A hollow shaft carries the motor's rotor in a robot joint and drives the gear's wave generator. All positions are in mm behind the joint's output face.

- Wave generator: bore Ø28 with a flat 13.5 from the axis, which ends at 20.5; a seal fills its bore to 12.5, and its hub ends at 22.
- Rubbing seal for Ø30: 38 to 42.
- Ball bearings 30 × 42 × 7: 43.5 to 50.5 and 73.5 to 80.5. The front one takes thrust both ways.
- Rotor hub: bore Ø36, 54 to 71.
- Brake hub: bore Ø28, 84 to 99.7, with the same flat from 85.5 on.
- Encoder ring: bore Ø27, 99.7 to 102.7.
- A Ø20 tube passes right through and turns at another speed.
- 3,030 rpm; 2.5 N m at peak; grease at the front end.
- 900 a year.

Seven pieces must run true on one axis, one of them a rubbing seal. The shaft is turned from 42CrMo4 bar, its seal track induction hardened and its seats ground.

The largest diameter is a Ø40 collar at 52.5 to 54, which stops the rotor. Diameters step down from there to both ends, so each piece goes on from its own side. Shoulders of Ø33.8 meet the bearings on their inner rings only. Journals are Ø30.01 for a light press; the rotor, brake hub and encoder ring have 0.02 mm a side for adhesive.

A Ø24 bore clears the tube by 2 mm all round. The nose keeps a 2 mm wall, 1.5 mm at its flat. At 2.5 N m the round section sees 2,500 × 14 / 27,800 = 1.3 MPa, so room decides the wall, not strength. Two milled flats drive the wave generator and the brake hub. The shaft starts at 13, half a millimetre behind the seal.

The part in OpenSCAD (millimetres):

```openscad
// Large motor shaft.

$fn = 96;
eps = 0.01;

BOND = 0.02;
PRESS = 0.006;
HUB_PRESS = 0.015;
LEAD = 0.5;  // lead-in and edge chamfers
BREAK = 0.3;

// Encoder rings
motor_ring = 0.7;
wide = 3;

cam = [8.5, 22];
nose_seal = [20, 28, 4];
bearing = [30, 42, 7];
bearings = [43.5, 73.5];
shoulder_r = 16.9;
bore_r = 12;
nose_r = 14;
flat = 13.5;
rotor_seat = 18;
collar_r = 20;
rotor = [54, 71];
brake = [83, 99];

nose = cam[0] + nose_seal[2] + LEAD;  // the motor shaft's front end
end = brake[1] + motor_ring + wide;   // its back end

journal = bearing[0] / 2 + PRESS;
cam_r = nose_r + HUB_PRESS;
rotor_r = rotor_seat - BOND;
hub_r = nose_r - BOND;
ring_r = flat - BOND;
front = bearings[0] + bearing[2];
back = bearings[1];
collar = rotor[0] - 1.5;

// From the nose to the back end
shaft_outline = [
    [bore_r, nose],
    [cam_r, nose, BREAK],
    [cam_r, cam[1]],
    [journal, cam[1], BREAK],
    [journal, front],
    [shoulder_r, front],
    [shoulder_r, collar],
    [collar_r, collar, BREAK],
    [collar_r, rotor[0]],
    [rotor_r, rotor[0]],
    [rotor_r, rotor[1] + LEAD, LEAD],
    [shoulder_r, rotor[1] + LEAD],
    [shoulder_r, back],
    [journal, back],
    [journal, brake[0] + 1, 0.2],
    [hub_r, brake[0] + 1],
    [hub_r, brake[1], BREAK],
    [ring_r, brake[1]],
    [ring_r, end, BREAK],
    [bore_r, end],
];

// Spans of the flats that drive the wave generator and the brake's hub
shaft_flats = [[nose - eps, cam[1] - 1], [brake[0] + 2, brake[1] + eps]];

function point(corner) = [corner[0], corner[1]];
function toward(a, b, distance) = a + (b - a) * distance / norm(b - a);

// An outline of [r, z] corners; a third number chamfers that corner.
function chamfered(corners) = let (n = len(corners)) [
    for (k = [0 : n - 1])
        let (
            corner = corners[k],
            p = point(corner),
            before = point(corners[(k + n - 1) % n]),
            after = point(corners[(k + 1) % n])
        )
        each len(corner) < 3
            ? [p]
            : [toward(p, before, corner[2]), toward(p, after, corner[2])]
];

difference() {
    rotate_extrude()
        polygon(chamfered(shaft_outline));
    for (span = shaft_flats)
        translate([flat, -nose_r, span[0]])
            cube([2, 2 * nose_r, span[1] - span[0]]);
}
```
